The box round a machine's touch screen is folded from 1.9 mm steel sheet. It turns on a pivot and is locked by a lever, and its bottom is too thin for either. Design a reinforcement to go inside, on the bottom.

Positions are from the pivot's axis and the bottom's inner face; x right, y to the rear.

1. The pivot is 20.04 in diameter and stands 8.1 above the inner face. The box turns 32 degrees on it by hand.
2. The lever's M6 screw comes up through the bottom at x = 48, y = 0. It reaches 7.7 above the inner face, and has to pull the box down hard enough to lock it.
3. Free room runs from y = -39 to y = 24, where the rear cover's flange begins, and 115 to each side.
4. The box weighs about 3.5 kg with its screen.
5. Quantity: 60 a year.

An M6 thread cut in the 1.9 mm bottom would have two turns and strip under a clamping lever. I add a plate of 6.35 mm S235, which gives six turns, and the screw still comes through by 1.4 mm. The plate is laser-cut, tapped and welded to the box, so the lever can be worked from below with no nut to hold inside.

The same plate steadies the swivel. Its 20.3 hole runs on the pivot with 0.26 mm of play, and the bearing length grows from 1.9 to 8.25 mm. The pivot's end stays 1.75 mm proud of the plate.

It is 100 x 40, from x = -30 to 70, so one piece takes in both the pivot and the lever and spreads their pull over the sheet. Half the width is 20, which keeps it 4 mm clear of the rear cover's flange. Corners are rounded to 3 mm.

CAD program (OpenSCAD, mm):

```openscad
// Screen floor.

$fn = 96;

SCREEN_PLATE_T = 6.35;
SCREEN_LEVER_R = 48;

plate_x = [-30, 70];
plate_width = 40;
corner_r = 3;
centre_bore_d = 20.3;
lever_bore_d = 6;
eps = 0.01;

module rounded_rect(xs, ys, r) {
    translate([xs[0] + r, ys[0] + r])
        offset(r)
            square([xs[1] - xs[0] - 2 * r, ys[1] - ys[0] - 2 * r]);
}

module bore(d, start, end, at = [0, 0]) {
    translate([at[0], at[1], start - eps])
        cylinder(d = d, h = end - start + 2 * eps);
}

difference() {
    linear_extrude(SCREEN_PLATE_T)
        rounded_rect(plate_x, [-plate_width / 2, plate_width / 2], corner_r);
    bore(centre_bore_d, 0, SCREEN_PLATE_T);
    bore(lever_bore_d, 0, SCREEN_PLATE_T, [SCREEN_LEVER_R, 0]);
}
```
